A movable robot cell is held to the floor by brackets, each drawn against the outside of its 4.76 mm mild-steel skirt by two M10 screws; this part sits behind the skirt and takes their threads, and must stay put when the screws are out. From a datum midway between the screws on the skirt's inner face, 75 mm above the floor, the screws lie 20 mm to either side and reach 11.9 mm in. A rib stands 41.8 mm to one side, and the skirt ends 51 mm below. Each screw is tightened to 20 kN, so that friction holds the bracket when the arm jerks. The place is indoors, with coolant about, and 160 are needed a year.

The part has to give two M10 screws enough thread behind a thin skirt, and stay there without them. I make it from S235 plate, which welds to the skirt.

- **Thickness:** 12.7 mm. The screws engage 11.9 mm and end just inside the back face. Thread shear is about 20,000 / (π x 8.5 x 11.9) = 63 MPa, which mild steel carries.
- **Outline:** 76 x 40 mm. The half width of 38 mm clears the rib by 3.8 mm, so the same pad fits whichever side the rib is on. It leaves 13 mm of steel outside each hole and 15 mm above and below.
- **Process:** laser cut with 5 mm corners, then drilled and tapped at ±20 mm. It is coated together with the welded base, with the threads plugged to keep the paint out.

The part in build123d (millimetres):

```python
"""Anchor pad, drawn lying flat: z = 0 is the face on the skirt, z points into the base and y down."""

import math
from functools import cache
from build123d import *

PAD_T = 12.7
ANCHOR_W = 80
ANCHOR_Z = 75
ANCHOR_PITCH = 40
X, Y, Z = Vector(1, 0, 0), Vector(0, 1, 0), Vector(0, 0, 1)
ON_FLOOR = (Align.CENTER, Align.CENTER, Align.MIN)


def spot(x=0, y=0, z=0, way=Z):
    """A place whose z axis points along way."""
    return Plane((x, y, z), x_dir=Y if abs(way.X) > 0.5 else X, z_dir=way).location


def outline(*corners, plane=Plane.XY):
    """A sketch through the corners (u, v) or (u, v, radius)."""
    points, ends = [Vector(*c[:2]) for c in corners], []
    for k, (corner, point) in enumerate(zip(corners, points)):
        radius = corner[2] if len(corner) > 2 else 0
        back, on = (points[k - 1] - point).normalized(), (points[(k + 1) % len(points)] - point).normalized()
        half = math.radians(back.get_angle(on)) / 2
        run = radius / math.tan(half)
        ends.append((point + back * run, point + (back + on).normalized() * (radius / math.sin(half) - radius) if radius else None, point + on * run))
    edges = []
    for (start, middle, end), following in zip(ends, ends[1:] + ends[:1]):
        edges += [Edge.make_three_point_arc(start, middle, end)] if middle else []
        edges += [Edge.make_line(end, following[0])] if (end - following[0]).length > 1e-6 else []
    face = Face(Wire(edges))
    return plane * (face if face.normal_at().Z > 0 else -face)


def oblong(u0, u1, v0, v1, radius=0, plane=Plane.XY):
    return outline((u0, v0, radius), (u1, v0, radius), (u1, v1, radius), (u0, v1, radius), plane=plane)


def centred(width, height, radius=0, plane=Plane.XY):
    return oblong(-width / 2, width / 2, -height / 2, height / 2, radius, plane)


def pegs(places, d, height, mode=Mode.ADD):
    with Locations(*places):
        Cylinder(d / 2, height, align=ON_FLOOR, mode=mode)


def holes(places, d, depth, above=0):
    """Holes that go down the z axis of each place, and so far up it."""
    pegs([place * Pos(0, 0, -depth) for place in places], d, depth + above, Mode.SUBTRACT)


def anchor_holes(y):
    return [spot(end * ANCHOR_PITCH / 2, y, ANCHOR_Z, -Y) for end in (-1, 1)]


@cache
def make_anchor_pad():
    with BuildPart() as pad:  # welded behind the skirt
        extrude(centred(ANCHOR_W - 4, 40, 5), PAD_T)
        holes([spot(at.position.X, 0, PAD_T) for at in anchor_holes(0)], 10, PAD_T)
    return pad.part


result = make_anchor_pad()
```
